Two axes of a small milling machine are each driven by a worm in two parts, so that it has no play against its rack. This is the part with the shaft. Four a year.

Datum: middle of the whole 30 mm thread, z towards the pulley.
- Rack: bronze, module 1, pressure angle 20°, pitch line 15 from the axis. The worm lies along it, one start, right-hand, and must not run back without power.
- Second part: a threaded ring from z = -15 to 2.5, bore 11. It slides on the shaft, is turned by a 4 mm pin at radius 9.5, and two springs push it away with 40 N.
- Bearings, bore 8: one from z = -22 to -16, kept by a circlip; a pair from 18.1 to 30.1, clamped by a collar 2.4 long and an M8 × 1 nut 6.5 long.
- Pulley: bore 6, from z = 39 to 55, with a set screw.
- Torque 0.95 N m and thrust 400 N at peak; 3,000 rpm, oiled.

A separate worm on a shaft would add a joint that can slip or run out, so thread and shaft are one piece, 81.5 long, turned from 42CrMo4. The flanks are hardened and the bearing seats ground.

With one start of module 1 on a 30 mm pitch circle, the lead angle is 1.9°. Oiled steel on bronze has a friction angle of about 4.3°, so the rack can't drive it back.

This part keeps the thread from z = 3 to 15, nearly four turns. Behind it the shaft is 10.97 in diameter, which lets the ring slide with 0.03 of room. A 3.98 hole, 7 deep in the thread's end face, grips the pin.

Towards the pulley a shoulder at z = 18.1 stops the bearing pair. The 8 mm seat runs on to z = 39 and carries the nut's thread. Then comes a 6 mm end with a flat for the set screw. Taken as 5.5 round at the flat, it sees 16 × 950 / (π × 5.5³) = 29 MPa at peak.

The part in build123d (millimetres):

```python
"""Split worm. A shorter thread, with a seat for the ring and a hole for the pin that turns it."""

import math
from build123d import *

DOWN = (0, 0, -1)
HANGING = (Align.CENTER, Align.CENTER, Align.MAX)
DOWEL_TIGHT = 3.98
DOWEL_DEPTH = 7
LEAD_IN = 0.5
NIP = 0.1  # the bearing pair stands so far proud of its housing, so that the housing's cap presses on it
MODULE = 1
PRESSURE_ANGLE = 20
WORM_PD = 30
LEAD_ANGLE = math.degrees(math.asin(MODULE / WORM_PD))
LEAD, WORM_D, WORM_L, DEDENDUM = math.pi * MODULE / math.cos(math.radians(LEAD_ANGLE)), WORM_PD + 2 * MODULE, 30, 1.25 * MODULE
SPLIT_AT = 3
RING_SEAT_D = 10.97
SPRING_R = 9.5
BEARING_BORE = 8
BEARING_W = 6
SUPPORT_AT = 16
FIXED_T = 14
CAP_AT = SUPPORT_AT + FIXED_T + NIP
PAIR_AT = CAP_AT - 2 * BEARING_W
WORM_SHOULDER_D = 11
WORM_TAIL = -24.5
JOURNAL_D = 8.005
WORM_BEVEL, ROOT = 1.5, 0.25  # at the ends of the thread, and in the corners of the journals
CLIP_GROOVE_D = 7.6
CLIP_GROOVE_W = 0.9
PULLEY_AT = 39
WORM_END = 57
WORM_END_D = 6
FLAT_DEPTH = 0.5
FLAT_L = 10


def facing(way, points, on=Location()):
    """A place at each point, its z pointing out of the work."""
    return [on * Location(Plane(point, z_dir=way)) for point in points]


WORM_PIN, = facing(DOWN, [(SPRING_R, 0, SPLIT_AT)])


def block(x0, x1, y0, y1, z0, z1, on=Location(), mode=Mode.ADD):
    with Locations(on * Pos((x0 + x1) / 2, (y0 + y1) / 2, (z0 + z1) / 2)):
        Box(abs(x1 - x0), abs(y1 - y0), abs(z1 - z0), mode=mode)


def holes(places, d, depth):
    with Locations(*places):
        Cylinder(d / 2, depth, align=HANGING, mode=Mode.SUBTRACT)


def outline(points, plane=Plane.XY):
    with BuildSketch(plane) as sketch:
        with BuildLine():
            Polyline(*points, close=True)
        make_face()
    return sketch.sketch


def both_sides(half):
    """An outline from its right half."""
    return half + [(-x, y) for x, y in reversed(half)]


def turned(profile, mode=Mode.ADD):
    """A profile of (radius, z), revolved about z."""
    revolve(outline(profile, Plane.XZ), Axis.Z, mode=mode)


def tooth_gap(extra=0):
    """The gap between two teeth of the basic rack (ISO 53): along the pitch line, and height over it."""
    flank = math.tan(math.radians(PRESSURE_ANGLE))
    return both_sides([(LEAD / 4 + extra / 2 + h * flank, h) for h in (-DEDENDUM, MODULE + 0.3)])


def flat(d, end):
    """The flat at a shaft's end that a set screw bears on."""
    block(-d, FLAT_DEPTH - d / 2, -d, d, end - FLAT_L, end, mode=Mode.SUBTRACT)


WORM_CHEEK = [(WORM_SHOULDER_D / 2, WORM_L / 2 + LEAD_IN), (WORM_SHOULDER_D / 2 + LEAD_IN, WORM_L / 2), (WORM_D / 2 - 2 * WORM_BEVEL, WORM_L / 2), (WORM_D / 2, WORM_L / 2 - WORM_BEVEL)]
WORM_JOURNAL = [(JOURNAL_D / 2 - LEAD_IN, WORM_TAIL), (JOURNAL_D / 2, WORM_TAIL + LEAD_IN), (JOURNAL_D / 2, -SUPPORT_AT - ROOT), (JOURNAL_D / 2 + ROOT, -SUPPORT_AT)]
SPLIT_TAIL_SIDE = [*WORM_JOURNAL, (RING_SEAT_D / 2, -SUPPORT_AT), (RING_SEAT_D / 2, SPLIT_AT - ROOT), (RING_SEAT_D / 2 + ROOT, SPLIT_AT),
                   (WORM_D / 2 - 2 * WORM_BEVEL, SPLIT_AT), (WORM_D / 2, SPLIT_AT + WORM_BEVEL)]
WORM_DRIVE_SIDE = [(WORM_END_D / 2 - LEAD_IN, WORM_END), (WORM_END_D / 2, WORM_END - LEAD_IN), (WORM_END_D / 2, PULLEY_AT),
                   (BEARING_BORE / 2 - LEAD_IN, PULLEY_AT), (BEARING_BORE / 2, PULLEY_AT - LEAD_IN),
                   (BEARING_BORE / 2, PAIR_AT + ROOT), (BEARING_BORE / 2 + ROOT, PAIR_AT), (WORM_SHOULDER_D / 2, PAIR_AT), *WORM_CHEEK]


def worm_thread():
    """Cuts the thread into the blank that is being built."""
    with BuildPart(mode=Mode.PRIVATE) as one_turn:
        with BuildLine() as path:
            Helix(LEAD, LEAD, WORM_PD / 2)
        sweep(outline([(WORM_PD / 2 + h, z) for z, h in tooth_gap()], Plane.XZ), path.line, is_frenet=True)
    turns = math.ceil(WORM_L / 2 / LEAD) + 1
    for k in range(-turns, turns):
        add(Location((0, 0, (k + 0.25) * LEAD), (0, 0, 90)) * one_turn.part, mode=Mode.SUBTRACT)


def worm(tail_side):
    """Cut on its own shaft: floating journal, thread, fixed journal, M8 x 1 for the locknut, pulley seat."""
    turned([(0, WORM_TAIL), *tail_side, *reversed(WORM_DRIVE_SIDE), (0, WORM_END)])
    worm_thread()
    at = -SUPPORT_AT - BEARING_W
    turned([(CLIP_GROOVE_D / 2, at), (BEARING_BORE, at), (BEARING_BORE, at - CLIP_GROOVE_W), (CLIP_GROOVE_D / 2, at - CLIP_GROOVE_W)], Mode.SUBTRACT)
    flat(WORM_END_D, WORM_END)


with BuildPart() as piece:
    worm(SPLIT_TAIL_SIDE)
    holes([WORM_PIN], DOWEL_TIGHT, DOWEL_DEPTH)

result = piece.part
```
